Lower jaw for a half-size talking skull, white as bone, one a year, indoors. It swings open 20° and carries its own servo. Datum: hinge axis at the mid-plane, skull upright, mouth shut; millimetres.

- Servo bracket foot: 19 across x 5.85, sole centre 15.0 forward and 20.3 down, its upward normal leaning 15° back. Two 1.6 pilot holes, 10 apart across. The servo enters from behind; its case, 12.2 deep about the axis, spans 19.9 right to 2.8 left and, along that normal, 6.1 above the axis to 16.7 below.
- Second bearing: a fixed bolt head on the axis, 3.8 diameter, 18.3 to 20.3 left.
- Skull hollows for the knuckles: centres 24.3 each side, 1.7 back, 8.2 up; half width 5.4, radius 3.6, extended along the swing.
- Upper front teeth: edges 39 forward, 13 down; upper arch 27 wide. Lower teeth close just in front.

Loads: 0.18 N m servo stall, and 10 N sideways at the chin.

Sixteen separate teeth, the front ones about 2.6 to 3 mm wide, call for resin printing. The jaw prints teeth up, so supports stay off them.

A bar ties the two branches together and carries the bracket. It is 3 mm thick under a 1 mm deep seat, which is 0.2 mm wider than the foot and open to the back. Two 2.4 mm holes pass the screws from below.

The bolt head runs in a fork on the left branch: 4.1 mm bore, about 1.6 mm of wall and 0.3 mm of end play. The fork also opens to the back, so that servo and bolt slide in together. The cost is that it cannot hold the bolt when a push drives the left branch forward.

The knuckles are 7.2 mm wide and 5.4 mm long, which leaves 0.9 mm fore and aft in the hollows. The right branch is cut back to clear the servo case by 0.5 mm.

CAD program (FreeCAD, mm):

```python
"""Jaw, in the skull's frame: x to its left, y to the back, z up. The hinge axis, the brief's datum, lies at y = -7, z = -14."""

import math
import FreeCAD as App
import Part
from FreeCAD import Vector

LOWER_FRONT_TEETH = [
    (-5.9, -45.4, -38, 3, 3.1, -31.2, -26.5, 1.2, "point"),
    (-3.4, -46.6, -16, 2.7, 2.7, -31, -26.1, 1.3, "blade"),
    (-0.9, -47.1, -4, 2.6, 2.7, -31, -26.2, 1.4, "blade"),
    (1.6, -47.1, 6, 2.7, 2.7, -31.2, -26.4, 1.4, "blade"),
    (4, -46.5, 18, 2.6, 2.8, -31.4, -26.2, 1.3, "peg"),
    (6.3, -45.1, 38, 3, 3.1, -31.8, -26.8, 0.9, "peg")]
LOWER_BACK_TEETH = [
    (8.3, -42.6, 60, 3.3, 3.5, -31.2, -27.3, 0.2, "cusp"),
    (9.8, -39.6, 70, 3.4, 3.7, -30.4, -26.6, 0, "cusp"),
    (10.9, -35.7, 78, 4.9, 4.5, -29.6, -26.1, 0, "grinder"),
    (11.7, -31.1, 82, 4.7, 4.5, -28.8, -25.6, 0, "grinder"),
    (12.2, -26.9, 85, 4, 4.2, -28, -25, 0, "grinder")]
LOWER_WEB = [(0, -47.3, -29.9, 2.3, 0.6), (2.7, -46.9, -29.9, 2.3, 0.6), (5, -45.8, -30, 2.2, 0.6), (7.1, -43.9, -30.1, 2, 0.6),
             (8.3, -42.3, -30.1, 1.5, 0.6)]
CROWNS = {
    "blade": ([(-0.4, 0.45, 0.4), (-0.12, 0.55, 0.6), (0.05, 0.66, 0.88), (0.35, 0.86, 0.95), (0.7, 1.04, 0.72), (0.93, 1, 0.44), (1.01, 0.72, 0.24)],
              2.6),
    "shovel": ([(-0.4, 0.5, 0.4), (-0.12, 0.62, 0.55), (0.05, 0.8, 0.9), (0.35, 1.01, 1.04), (0.66, 1.05, 0.84), (0.9, 0.88, 0.5), (1.01, 0.5, 0.22)],
               2.4),
    "peg": ([(-0.4, 0.5, 0.4), (-0.12, 0.6, 0.55), (0.05, 0.76, 0.88), (0.35, 0.98, 1.02), (0.68, 1.04, 0.84), (0.9, 0.86, 0.54), (1.01, 0.44, 0.24)],
            2.3),
    "point": ([(-0.4, 0.5, 0.4), (-0.12, 0.62, 0.55), (0.05, 0.8, 0.92), (0.35, 1.01, 1.02), (0.62, 1.04, 0.88), (0.88, 0.72, 0.54),
               (1.01, 0.26, 0.2)], 2.3),
    "cusp": ([(-0.4, 0.5, 0.4), (-0.12, 0.68, 0.55), (0.05, 0.86, 0.9), (0.35, 1.01, 1.02), (0.65, 1.04, 0.99), (0.9, 0.82, 0.82), (1, 0.48, 0.58),
              (0.92, 0.2, 0.25)], 2.4),
    "grinder": ([(-0.4, 0.6, 0.45), (-0.12, 0.76, 0.6), (0.05, 0.9, 0.9), (0.35, 1.02, 1.02), (0.65, 1.04, 1), (0.9, 0.9, 0.86), (1, 0.66, 0.62),
                 (0.88, 0.3, 0.28)], 3),
}
JAW = [
    (0, -43.4, -45.7, 0, -46.7, -30.2, 3.9, 2.8, 2, -0.5),
    (5.7, -42.1, -45.6, 4.8, -45.8, -30.3, 3.7, 2.8, 2, -0.5),
    (10.3, -37.6, -43.8, 8.6, -42, -30, 2.9, 2.8, 2.3, -0.2),
    (14.2, -31, -41.3, 10.9, -36, -29, 2.5, 2.9, 2.8, 0.3),
    (16.6, -25.5, -38.7, 12, -30.5, -28.2, 2.2, 3, 3, 0.7),
    (18.2, -21.5, -36.7, 13.7, -25.3, -27, 1.8, 2.6, 3, 0.8),
    (19.6, -18.3, -35.6, 17.8, -22.6, -22.5, 1.6, 2, 1.8, 0.3),
    (20.8, -15.5, -35, 19.9, -21.8, -15, 1.5, 1.8, 1.2, 0),
    (21.7, -13.2, -34.3, 21.3, -21.5, -6, 1.4, 1.6, 0.9, -0.4),
    (22.2, -11.7, -33.6, 21.7, -17.3, -8, 1.4, 1.5, 0.8, -0.6),
    (22.5, -10.4, -32.8, 22.3, -12.5, -10.5, 1.4, 1.5, 0.9, -0.7),
    (22.6, -9.3, -31.8, 23, -8.3, -7.5, 1.4, 1.5, 1.5, -0.8),
    (22.6, -8.3, -30.4, 23.7, -5.5, -4.5, 1.4, 1.5, 2.1, -0.8),
]
JAW_STROKES = {
    "chin": (1.3, (0, -47.5, -40.3, 3), (0, -47.3, -41.5, 3.8)),
    "chin roll": (0.5, (2, -46.8, -42, 2.4), (8, -43.6, -41.8, 2.2)),
    "chin ridge": (0.7, (0, -47.6, -35, 0.9), (0, -47.5, -39, 1.3)),
    "chin hollow": (-0.8, (3.3, -46.6, -36.3, 2), (6, -45, -37.5, 2.2)),
    "slanted ridge": (0.8, (19.8, -23, -22, 1.3), (18, -27, -28.5, 1.7), (16, -33, -35, 2.2)),
    "first root": (0.55, (1.3, -48.5, -31.5, 0.9), (1.3, -48, -34, 0.8)),
    "second root": (0.55, (4.2, -47.8, -31.5, 0.9), (4.1, -47.2, -34, 0.8)),
    "eye tooth root": (0.6, (7.4, -46.2, -31.5, 1.1), (7.3, -45.3, -35, 1)),
    "fourth root": (0.3, (10, -43.3, -31.3, 1), (10.2, -42.5, -34, 0.9)),
}
KNUCKLE_AT, KNUCKLE = (24.3, -5.3, -5.8), (3.6, 2.7, 2.4)
JAW_BACK = 2.2  # the rounding of the rear edge
JAW_NERVE_HOLE = [(9.5, -41.2, -36.6, 0.45), (10.8, -42.9, -36.4, 0.55)]
JAW_AXIS = (0, -7, -14)
SERVO_L, SERVO_W, SERVO_UP, SERVO_DOWN, SERVO_AXIS = 22.8, 12.2, 6.8, 15.9, 6.1  # micro 9 g; heights from the underside of its lugs
COLLAR_H = 4
SPLINE_H = 3
SERVO_X, SERVO_SLANT = -4, 15  # the long end hangs down and forward
SERVO = App.Placement(
    Vector(SERVO_X, *JAW_AXIS[1:]),
    App.Rotation(Vector(0, math.sin(math.radians(SERVO_SLANT)), math.cos(math.radians(SERVO_SLANT))), Vector(), Vector(1, 0, 0), "ZXY"))
SPLINE_TOP = SERVO_UP + COLLAR_H + SPLINE_H
HORN_TOP = SPLINE_TOP + 1.2
CASE_PLAY = 0.25
BRACKET_R = 12.2
CASE_MIDDLE = SERVO_AXIS - SERVO_L / 2
FOOT_L = 19
FOOT_SOLE = -23.5
FOOT_SCREW_PITCH = 10
FOOT_W = BRACKET_R - SERVO_W / 2 - CASE_PLAY
FOOT = SERVO * App.Placement(
    Vector(FOOT_SOLE, BRACKET_R - FOOT_W / 2, -SERVO_X),
    App.Rotation(Vector(0, 0, 1), Vector(), Vector(1, 0, 0), "ZXY"))  # x across the head, y to the back, z up the case
FOOT_HOLES = [(side * FOOT_SCREW_PITCH / 2, 0) for side in (1, -1)]
BAR_PLAN = [(11.5, 4.6), (16.8, -0.8), (13.5, -6.2)]  # the left half, in the foot's frame
BAR_T, SEAT_DEPTH, SEAT_PLAY, LEAD_IN, JAW_CASE_PLAY = 3, 1, 0.2, 0.3, 0.5
SERVO_SCREW_CLEAR = 2.4
M2 = 2
NUT = {M2: (4, 1.6)}
SERVO_BOLT_HEAD = (3.8, 2)
SERVO_BOLT_OUT = 1.5
SLEEVE_STEPS = [(2.4, 7.6, 4.8), (4.2, 6, 4)]  # the flat end of the terminal between the servo's horn and the nut: thickness, width, and how far it hangs below the axis
NUT_SEAT = HORN_TOP + SLEEVE_STEPS[1][0]
BOLT_SEAT = NUT_SEAT + NUT[M2][1] + SERVO_BOLT_OUT
FORK_SPAN, FORK_D, FORK_BACK, FORK_PLAY = (18.6, 22.3), 7.4, 2, 0.3


def through(rows, t):
    """The row at t (0 to the last row's number) on a smooth curve through rows of numbers."""
    k = min(int(t), len(rows) - 2)
    t, b, c = t - k, rows[k], rows[k + 1]
    a = rows[k - 1] if k else [2 * p - q for p, q in zip(b, c)]
    d = rows[k + 2] if k + 2 < len(rows) else [2 * q - p for p, q in zip(b, c)]
    return [q + t * (r - p + t * (2 * p - 5 * q + 4 * r - s + t * (3 * (q - r) + s - p))) / 2 for p, q, r, s in zip(a, b, c, d)]


def finer(rows, steps):
    """The same curve with so many steps from row to row."""
    return [through(rows, k / steps) for k in range(steps * (len(rows) - 1) + 1)]


def rib(*beads, share=False):
    """How far a point lies outside a round rib through beads, or with share, its distance from the rib's middle in radii;
    with the middle and radius of a ball round the rib."""
    beads = finer(beads, 3) if len(beads) > 2 else beads
    spans = [(*a, *(q - p for p, q in zip(a, b)), math.dist(a[:3], b[:3]) ** 2) for a, b in zip(beads, beads[1:])]

    def gap(x, y, z):
        least = math.inf
        for px, py, pz, r, dx, dy, dz, dr, square in spans:
            u, v, w = x - px, y - py, z - pz
            t = min(max((u * dx + v * dy + w * dz) / square, 0), 1)
            far = math.hypot(u - t * dx, v - t * dy, w - t * dz)
            least = min(least, far / (r + t * dr) if share else far - r - t * dr)
        return least
    middle = beads[len(beads) // 2][:3]
    return gap, middle, max(math.dist(middle, bead[:3]) + bead[3] for bead in beads)


def stroked(rings, strokes):
    """The rings, raised square to the skin along each stroke."""
    strokes = [(height, *rib(*beads, share=True)) for height, *beads in strokes.values()]
    out = [list(ring) for ring in rings]
    for i, (before, ring, after) in enumerate(zip(rings, rings[1:], rings[2:]), 1):
        for k, (x, y, z) in enumerate(ring):
            p = (abs(x), y, z)
            rise = sum(height * math.exp(-line(*p) ** 2) for height, line, middle, radius in strokes if math.dist(p, middle) < radius + 5)
            if abs(rise) > 0.001:
                u, v = ([b - a for a, b in zip(*pair)] for pair in ((before[k], after[k]), (ring[k - 1], ring[(k + 1) % len(ring)])))
                normal = [v[1] * u[2] - v[2] * u[1], v[2] * u[0] - v[0] * u[2], v[0] * u[1] - v[1] * u[0]]
                out[i][k] = [a + rise * n / math.hypot(*normal) for a, n in zip((x, y, z), normal)]
    return out


def skin(rings):
    """A smooth solid, shut at both ends: one cubic spline surface that has these closed rings as its control points."""
    mean = lambda *points: [sum(values) / len(points) for values in zip(*points)]
    net = []
    for ring in ([mean(*rings[0])] * len(rings[0]), *rings, [mean(*rings[-1])] * len(rings[0])):
        before, after = mean(ring[0], ring[0], ring[-1]), mean(ring[0], ring[0], ring[1])
        net.append([mean(before, after), after, *ring[1:], before, mean(before, after)])  # the seam closes without a crease
    mults = [[4] + [1] * (count - 4) + [4] for count in (len(net), len(net[0]))]
    knots = [[k / (len(row) - 1) for k in range(len(row))] for row in mults]
    spline = Part.BSplineSurface()
    spline.buildFromPolesMultsKnots([[Vector(*point) for point in row] for row in net], *mults, *knots, False, False, 3, 3)
    shell = Part.Shell([spline.toShape()])
    if not shell.isClosed():
        shell.sewShape()
        shell = Part.Shell(shell.Faces)
    if shell.Volume < 0:  # inside out
        shell.reverse()
    return Part.Solid(shell)


def oval(a, b, full=2, count=20):
    """Points round an oval of half sizes a and b; fuller than an ellipse above 2."""
    turns = [(math.cos(math.tau * k / count), math.sin(math.tau * k / count)) for k in range(count)]
    return [(a * c / size, b * s / size) for c, s in turns for size in [(abs(c) ** full + abs(s) ** full) ** (1 / full)]]


def limb(rows, across=(1, 0, 0), steps=4, count=20):
    """A bar with round ends through rows of x, y, z and one radius, or two: across and the other way."""
    rows = finer(rows, steps)
    centres, rings = [Vector(*row[:3]) for row in rows], []
    for k, row in enumerate(rows):
        along = (centres[min(k + 1, len(rows) - 1)] - centres[max(k - 1, 0)]).normalize()
        up = along.cross(Vector(*across)).normalize()
        side = up.cross(along)
        for angle in {0: (-75, -55, -30, 0), len(rows) - 1: (0, 30, 55, 75)}.get(k, (0,)):
            c, s = math.cos(math.radians(angle)), math.sin(math.radians(angle))
            rings.append([tuple(centres[k] + along * (s * min(row[3:])) + side * (u * c) + up * (v * c))
                          for u, v in oval(row[3], row[-1], count=count)])
    return skin(rings)


def pair(*shapes):
    """These shapes of the left side, and their mirror images."""
    return [*shapes, *(shape.mirror(Vector(0, 0, 0), Vector(1, 0, 0)) for shape in shapes)]


def mirrored(rows):
    """Rows that run from the middle to the left, carried on to the right."""
    return [(-x, *rest) for x, *rest in rows[:0:-1]] + rows


def tooth(x, y, turn, width, thickness, neck, tip, lean, kind):
    rows, full = CROWNS[kind]
    place = App.Placement(Vector(x, y, 0), App.Rotation(Vector(0, 0, 1), turn))
    rings = [[tuple(place.multVec(Vector(u, v - lean * max(up, 0), neck + up * (tip - neck))))
              for v, u in oval(thick * thickness / 2, wide * width / 2, full)]
             for up, wide, thick in finer(rows, 2)]
    return skin(rings)


def teeth(front, back):
    return [*(tooth(*row) for row in front), *pair(*(tooth(*row) for row in back))]


def web(rows):
    return limb(mirrored(rows), (0, 0, 1), steps=2)


def knuckle():
    """The left one: an egg that lies across the top of the jaw's rear edge."""
    (x, y, z), (wide, long, high) = KNUCKLE_AT, KNUCKLE
    return limb([(x + side * (wide - high), y, z, long, high) for side in (-1, 1)], (0, 1, 0))


def jaw_rings(steps=7, count=60):
    """Sections of the jaw from the right rear edge round the chin to the left one."""
    rows = finer([(-r[0], *r[1:3], -r[3], *r[4:]) for r in JAW[:0:-1]] + JAW, steps)
    middles, rings = [(Vector(*row[:3]) + Vector(*row[3:6])) * 0.5 for row in rows], []
    for k, row in enumerate(rows):
        up, (low, mid, high, bow) = Vector(*row[3:6]) - Vector(*row[:3]), row[6:]
        run = middles[min(k + 3, len(rows) - 1)] - middles[max(k - 3, 0)]
        out = run.cross(up).normalize()
        along = up.cross(out).normalize()
        for angle in {0: range(-84, 1, 12), len(rows) - 1: range(0, 85, 12)}.get(k, (0,)):
            c, s, ring = math.cos(math.radians(angle)), math.sin(math.radians(angle)), []
            for n in range(count):
                v = (1 - math.cos(math.tau * n / count)) / 2
                thick = through([[low], [mid], [high]], 2 * v)[0]
                edge = math.sqrt(1 - (1 - min(min(v, 1 - v) * up.Length / (1.3 * thick), 1)) ** 2)
                v = 0.5 + (v - 0.5) * c
                across = 4 * v * (1 - v) * bow + thick * edge * c * (1 if n > count / 2 else -1)
                ring.append(tuple(middles[k] + up * (v - 0.5) + out * across + along * (s * JAW_BACK)))
            rings.append(ring)
    return stroked(rings, JAW_STROKES)


def prism(points, z, height):
    """An upright block from z, on an outline of x, y points."""
    outline = Part.makePolygon([Vector(x, y, z) for x, y in [*points, points[0]]])
    return Part.Face(outline).extrude(Vector(0, 0, height))


def arched(points, top, z, height):
    """The same, with an arc over the top from the last point back to the first."""
    points = [Vector(x, y, z) for x, y in points]
    arc = Part.Arc(points[-1], Vector(0, top, z), points[0]).toShape()
    return Part.Face(Part.Wire([arc, *Part.makePolygon(points).Edges])).extrude(Vector(0, 0, height))


def make_jaw():
    # ties the two sides together, and seats the bracket's foot
    bar = prism([*BAR_PLAN[::-1], *[(-x, y) for x, y in BAR_PLAN]], -BAR_T, BAR_T + SEAT_DEPTH)
    bar = bar.makeFillet(0.8, bar.Edges)
    # the seat is open to the back, with a lead-in
    half, front, mouth = (FOOT_L + SEAT_PLAY) / 2, -(FOOT_W + SEAT_PLAY) / 2, BAR_PLAN[0][1]
    side = [(half, front), (half, FOOT_W / 2), (half + LEAD_IN, mouth), (half + LEAD_IN, mouth + 1)]
    bar = bar.cut(prism([*side, *[(-x, y) for x, y in side[::-1]]], 0, SEAT_DEPTH))
    bar = bar.cut([Part.makeCylinder(SERVO_SCREW_CLEAR / 2, 3 * BAR_T, Vector(x, y, -2 * BAR_T)) for x, y in FOOT_HOLES])
    bar = bar.removeSplitter()

    inner, outer = (x - SERVO_X for x in FORK_SPAN)
    bore = (SERVO_BOLT_HEAD[0] + FORK_PLAY) / 2
    # in the servo's frame; open to the back as well
    flat = math.sqrt((FORK_D / 2) ** 2 - FORK_BACK ** 2)
    fork = arched([(flat, -FORK_BACK), (-flat, -FORK_BACK)], FORK_D / 2, inner, outer - inner)
    side = [(bore, 0), (bore, LEAD_IN - FORK_BACK), (bore + LEAD_IN, -FORK_BACK)]
    fork = fork.cut(arched([*side, *[(-x, y) for x, y in side[::-1]]], bore, inner,
                           BOLT_SEAT + SERVO_BOLT_HEAD[1] + FORK_PLAY - inner))
    fork = fork.removeSplitter()

    jaw = skin(jaw_rings())
    jaw = jaw.cut(pair(limb(JAW_NERVE_HOLE, (0, 0, 1))))
    jaw = jaw.fuse(teeth(LOWER_FRONT_TEETH, LOWER_BACK_TEETH))
    jaw = jaw.fuse([web(LOWER_WEB), *pair(knuckle()), bar.transformed(FOOT.toMatrix()), fork.transformed(SERVO.toMatrix())])
    # the right branch is eased for the case
    length = SERVO_L + 2 * JAW_CASE_PLAY
    case = Part.makeBox(length, 2 * SERVO_W, SERVO_DOWN,
                        Vector(CASE_MIDDLE - length / 2, JAW_CASE_PLAY - 1.5 * SERVO_W, -SERVO_DOWN - JAW_CASE_PLAY))
    return jaw.cut(case.transformed(SERVO.toMatrix()))


result = make_jaw()
Part.show(result)
```
